A belly shell for a small indoor quadcopter holds the battery and the circuit board and closes the frame from below. With the floor as z = 0 and the centre as origin, the frame sits on z 27.5, with 1.4 mm screws at (40.9, 3.1), (-40.9, -3.1), (-3.3, 53.2) and (3.3, -53.2); its four arms, 4.8 mm wide and 47° either side of the x axis, rise into it from z 22.4 at 18.6 mm from the centre to z 27.5 at 16.3 mm, each with a 10 mm wide cover tab on its outer side; the board's underside is at z 31, with through screws at (19.9, -4.1) and (-19.9, 4.1) and a push switch below it at x 25.8; the 10 x 25 x 33.6 mm cell lies at z 15.7 to 25.7, its length 47° from the x axis, with two 1.3 mm leads beside it; and a door shuts at z 18.5, hinged on a 1.4 mm screw 17.45 mm off the cell bay's centreline at z 19.3. Four LEDs along the x and y webs must not shine inward, the 16 g cell must stay put in a 1 m drop, and 150,000 are made a year.

Board, battery, door and frame all locate on this piece, so it is one ABS injection moulding, stiff enough to keep the door's catch in place.

A 1 mm plate lies under the frame, and a box with walls of 0.9 to 1.1 mm drops from it round the cell. The cell sits 1.2 mm off centre, and two ribs keep about 3 mm free beside it for the leads. Two foam pads 1.1 mm thick, glued into the box over the cell and on its other side, are squeezed into the 0.8 and 0.7 mm left there, so it can't rattle. Two towers take the board's screws and two pins place the board; four more pins find the frame.

In each web a saddle closes the LED's cradle, a rib backs its flange, and a baffle with a small notch for the leads stops stray light. Two lugs carry the hinge screw and need the mould's only slides. The catch has a 0.5 mm bevel, so the door snaps shut with a push. A collar guides the power button.

The model, in CadQuery:

```python
"""Lower body."""

from math import atan2, cos, degrees, radians, sin, sqrt, tan
import cadquery as cq

ROTOR_X, ROTOR_Y = 33, 35.5
ROTORS = {"front left": (-1, -1, 47), "front right": (-1, 1, 90), "rear right": (1, 1, 107), "rear left": (1, -1, 73)}
CORNERS = [(sx, sy) for sx, sy, _ in ROTORS.values()]
DIAGONAL = degrees(atan2(ROTOR_Y, ROTOR_X))
DRAFT, RIB_DRAFT = 1, 0.6
PP_WALL = 0.8
ABS_WALL = 0.9
SCREW_HINGE = 12
PILOT_D, CLEAR_D, BOSS_D = 1.15, 1.6, 3.0
LEAD_IN, INSIDE_R, RIB_W = 0.3, 0.3, 1.1
RIM_BOTTOM, RIM_MID, RIM_TOP = 27.5, 30.75, 34
LOBE, LOBE_CORNER = 30.4, 15
CHANNEL_X, CHANNEL_Y = 37.7, 49.9  # the hollow webs end at the emitters' flanges
LED_D = 3
LED_L = 4.16
LED_FLANGE = 1
BAFFLE_BACK = 7.2
BAFFLE_PLAY = 0.15
FORK_SCREWS = [(40.9, 3.1), (-40.9, -3.1), (-3.3, 53.2), (3.3, -53.2)]
FORK_PINS = [(x, -y) for x, y in FORK_SCREWS]
FORK_PIN_D, FORK_PIN_H = 1.4, 2.5
TOWERS = [(19.9, -4.1), (-19.9, 4.1)]  # screws through lower body and board into the centre plate
COVER_TOP = 22
ARM_W = 4.8
TAB_AT = 30.3
TAB_W = 10
CHIMNEY_OUT = 32.3
BELLY_WALL, BELLY_X, BELLY_Y, BELLY_LOBE = 1, 42.6, 54.9, 30.7
BELLY_BOTTOM, BELLY_TOP = RIM_BOTTOM - BELLY_WALL, RIM_TOP - PP_WALL - 0.1  # its pins and baffles end just under the frame's roof
BOX_L, BOX_W, BOX_CORNER, BOX_WALL, BOX_BOTTOM = 37.2, 31, 3.5, 1.1, 18.5
DOOR_BOTTOM = 14.7
HINGE_X = 1.3
HINGE_Y = 17.45
HINGE_Z = 19.3
LUG_R = 1.5
LUG_W = 3.1
LUG_GAP = 6
LATCH_X = -9
LATCH_PLAY = 0.25
CATCH_BEVEL = 0.5
WINDOW_L, WINDOW_END, LEAD_SLIT_Y, LEAD_SLIT_END, LEAD_GRIP = 6.8, -12, -12.9, -1.2, 0.1
CELL_W = 25
CELL_Y = 1.2
STAND_OFFS = [(-13.6, BOX_BOTTOM), (12, 22.5)]  # x and lower end of the ribs that keep a way for the leads beside the cell
BUTTON_X = 25.8
BUTTON_D = 3
BUTTON_BOTTOM = 24.7
BUTTON_PROUD = 0.9
BOARD_Z = 31
BOARD_PINS, BOARD_PIN_D = [(1.9, 17.6), (-1.9, -17.6)], 1.5
LEAD_D = 0.6
BATTERY_LEAD_D = 1.3
PODS = [cq.Location((sx * ROTOR_X, sy * ROTOR_Y, 0), (0, 0, degrees(atan2(-sy * ROTOR_Y, -sx * ROTOR_X)))) for sx, sy in CORNERS]
PORTS = [(0, CHANNEL_X), (90, CHANNEL_Y), (180, CHANNEL_X), (270, CHANNEL_Y)]


def polar(radius, angle):
    return radius * cos(radians(angle)), radius * sin(radians(angle))


def lean(height, draft=DRAFT):
    return height * tan(radians(draft))


def turned(part, angle=DIAGONAL):
    return part.rotate((0, 0, 0), (0, 0, 1), angle)


def discs(d, points, start, end, draft=0):
    """Round posts from one height to another, narrowing as they go."""
    return cq.Workplane(origin=(0, 0, start)).pushPoints(points).circle(d / 2).extrude(end - start, taper=draft)


def block(x0, x1, width, start, end, draft=0, y=0):
    """A block from one height to another, narrowing as it goes."""
    return cq.Workplane(origin=((x0 + x1) / 2, y, start)).rect(x1 - x0, width).extrude(end - start, taper=draft)


def across(x, length, y0, y1, start, end, draft=0):
    """A block that is centred on x and runs from one y to another."""
    return block(x - length / 2, x + length / 2, y1 - y0, start, end, draft, (y0 + y1) / 2)


def lobes(size):
    """The rotors' openings: rounded hexagons with one more flat that faces the middle."""
    normals = [0, 60, 120, 180, 180 + DIAGONAL, 240, 300, 360]
    corners = [polar(size / cos(radians(b - a) / 2), (a + b) / 2) for a, b in zip(normals, normals[1:])]
    return (
        cq.Workplane(origin=(0, 0, BELLY_BOTTOM))
        .polyline([(ROTOR_X + x, ROTOR_Y + y) for x, y in corners])
        .close()
        .extrude(BELLY_WALL)
        .edges("|Z")
        .fillet(LOBE_CORNER + size - LOBE)
        .mirror("YZ", union=True)
        .mirror("XZ", union=True)
    )


BOX_LEAN = lean(BELLY_BOTTOM - BOX_BOTTOM, RIB_DRAFT)
LATCH_CATCH = RIM_BOTTOM + LATCH_PLAY
LATCH_FACE = BOX_LEAN - BOX_W / 2 - lean(LATCH_CATCH - BOX_BOTTOM, RIB_DRAFT)
CATCH_EDGE = LATCH_FACE - 0.15


def box_outline(inset=0):
    return cq.Sketch().rect(BOX_L - 2 * inset, BOX_W - 2 * inset).vertices().fillet(BOX_CORNER - inset)


def cut_windows(body):
    """Openings from above: round the arms, and for the door's barb and the battery socket, with a slit that grips its leads."""
    top = RIM_BOTTOM + 0.1
    for pod, (sx, sy) in zip(PODS, CORNERS):
        arm = block(TAB_AT - 2, CHIMNEY_OUT + 0.3, ARM_W + 0.5, top, COVER_TOP if sx == sy else BELLY_BOTTOM, DRAFT)
        body = body.cut(cq.Workplane(obj=arm.val().moved(pod)))
        if sx == sy:
            tab = block(TAB_AT - 2, TAB_AT + 0.1, TAB_W + 0.4, top, BELLY_BOTTOM + 0.2)
            body = body.cut(cq.Workplane(obj=tab.val().moved(pod)))
    barb = across(HINGE_X + (LUG_GAP + LUG_W) / 2, LUG_W + 0.4, HINGE_Y + 0.5, HINGE_Y + 3, top, BELLY_BOTTOM - 0.8)
    socket = across(LATCH_X, WINDOW_L, CATCH_EDGE, WINDOW_END, top, BELLY_BOTTOM)
    slit = block(LATCH_X, LEAD_SLIT_END, BATTERY_LEAD_D - LEAD_GRIP, top, BELLY_BOTTOM, y=LEAD_SLIT_Y).edges("|Z").fillet(0.5)
    return body.cut(turned(barb)).cut(turned(socket)).cut(turned(slit))


def catch_bevel():
    """The lead-in under the catch's edge, which the latch reaches from outside on the door's arc"""
    return (
        cq.Workplane("YZ", origin=(LATCH_X, 0, 0))
        .polyline([(CATCH_EDGE - CATCH_BEVEL, BELLY_BOTTOM), (CATCH_EDGE + 0.1, BELLY_BOTTOM), (CATCH_EDGE, BELLY_BOTTOM + CATCH_BEVEL)])
        .close()
        .extrude(WINDOW_L / 2, both=True)
    )


def hinge_bore(d):
    return cq.Workplane("YZ", origin=(HINGE_X, 0, 0)).moveTo(HINGE_Y, HINGE_Z).circle(d / 2).extrude(SCREW_HINGE, both=True)


def hinge_lugs():
    round_start = HINGE_Y - sqrt(LUG_R**2 - (HINGE_Z - BOX_BOTTOM) ** 2)
    side = (
        cq.Workplane("YZ", origin=(HINGE_X, 0, 0))
        .moveTo(BOX_W / 2 - 0.6, BELLY_BOTTOM)
        .lineTo(BOX_W / 2 - 0.6, BOX_BOTTOM)
        .lineTo(round_start, BOX_BOTTOM)
        .threePointArc((HINGE_Y, HINGE_Z - LUG_R), (HINGE_Y + LUG_R, HINGE_Z))
        .lineTo(HINGE_Y + LUG_R + BOX_LEAN, BELLY_BOTTOM)
        .close()
        .extrude(SCREW_HINGE, both=True)
    )
    left, right = [
        across(HINGE_X + s * (LUG_GAP + LUG_W) / 2, LUG_W, 0, BOX_W, BELLY_BOTTOM, DOOR_BOTTOM, RIB_DRAFT) for s in (-1, 1)
    ]
    return left.union(right).intersect(side).cut(hinge_bore(PILOT_D))


def make_box():
    height = BELLY_BOTTOM - BOX_BOTTOM
    walls = cq.Workplane(origin=(0, 0, BELLY_BOTTOM)).placeSketch(box_outline()).extrude(-height, taper=RIB_DRAFT)
    pocket = (
        cq.Workplane(origin=(0, 0, BOX_BOTTOM))
        .placeSketch(box_outline(BOX_WALL - BOX_LEAN))
        .extrude(height, taper=RIB_DRAFT)
        .faces(">Z")
        .edges()
        .fillet(INSIDE_R)
    )
    box = (
        cq.Workplane(origin=(0, 0, BELLY_BOTTOM))
        .placeSketch(box_outline())
        .extrude(BELLY_WALL)
        .union(walls)
        .union(hinge_lugs())
        .cut(pocket)
    )
    for x, bottom in STAND_OFFS:
        box = box.union(across(x, RIB_W, 0.5 - BOX_W / 2, CELL_Y - CELL_W / 2, BELLY_BOTTOM, bottom, RIB_DRAFT))
    # the door's latch lies flush in this slot, where a finger presses it
    return box.cut(across(LATCH_X, WINDOW_L - 0.4, -BOX_W, WINDOW_END, BOX_BOTTOM, BELLY_BOTTOM, RIB_DRAFT))


def make_lower_body():
    # the cross of the body and its four webs
    body = (
        cq.Workplane(origin=(0, 0, BELLY_BOTTOM))
        .box(2 * BELLY_X, 2 * BELLY_Y, BELLY_WALL, centered=(True, True, False))
        .cut(lobes(BELLY_LOBE))
        .edges("|Z and (<X or >X or <Y or >Y)")
        .fillet(1)
        .union(turned(make_box()))
    )
    body = cut_windows(body).cut(turned(catch_bevel()))
    # towers and pins that carry the board, and pins that find the frame
    body = body.union(discs(BOSS_D + 0.6, TOWERS, RIM_BOTTOM, BOARD_Z, DRAFT))
    body = body.union(discs(BOSS_D - 0.6, BOARD_PINS, RIM_BOTTOM, BOARD_Z, DRAFT))
    for d, points, start, top in ((BOARD_PIN_D, BOARD_PINS, BOARD_Z, BELLY_TOP), (FORK_PIN_D, FORK_PINS, RIM_BOTTOM, RIM_BOTTOM + FORK_PIN_H)):
        body = body.union(discs(d, points, start, top - LEAD_IN))
        body = body.union(discs(d, points, top - LEAD_IN, top, 30))
    body = body.cut(discs(CLEAR_D, TOWERS + FORK_SCREWS, BELLY_BOTTOM, BOARD_Z))
    # a saddle closes each emitter's cradle, a rib backs its flange, and a baffle with a notch for the leads shuts the web
    roof = RIM_TOP - PP_WALL
    web_gap = PP_WALL + BAFFLE_PLAY
    web_y = ROTOR_Y - (LOBE - LOBE_CORNER) / cos(radians(30))
    web_r = LOBE_CORNER + web_gap + lean(BELLY_TOP - RIM_BOTTOM, RIB_DRAFT)
    web_sides = discs(2 * web_r, [(sx * ROTOR_X, sy * web_y) for sx, sy in CORNERS], BELLY_TOP, RIM_BOTTOM, RIB_DRAFT)
    for angle, behind in PORTS:
        end, baffle = behind - LED_FLANGE - 0.25, behind - BAFFLE_BACK
        # the webs along x have round sides, those along y have flat ones
        width = 10 if angle in (0, 180) else 2 * (ROTOR_X - LOBE - web_gap)
        saddle = block(behind + 0.4, behind + LED_L - 1, RIB_W, RIM_BOTTOM, RIM_MID - LED_D / 2, RIB_DRAFT)
        rib = block(end - 3, end, RIB_W, RIM_BOTTOM, RIM_MID - 0.8, RIB_DRAFT)
        wall = block(baffle - RIB_W / 2, baffle + RIB_W / 2, width, RIM_BOTTOM, BELLY_TOP, RIB_DRAFT)
        if angle in (0, 180):
            wall = wall.cut(web_sides)
        notch = block(baffle - RIB_W, baffle + RIB_W, 2 * LEAD_D + 0.2, roof - LEAD_D - 0.15, roof)
        body = body.union(turned(saddle, angle)).union(turned(rib, angle)).union(turned(wall, angle)).cut(turned(notch, angle))
    # collar that guides the power button and stops the finger
    body = body.union(discs(BUTTON_D + 0.25 + 2 * ABS_WALL, [(BUTTON_X, 0)], BELLY_BOTTOM, BUTTON_BOTTOM + BUTTON_PROUD))
    return body.cut(discs(BUTTON_D + 0.25, [(BUTTON_X, 0)], BUTTON_BOTTOM, RIM_BOTTOM))


result = make_lower_body()
```
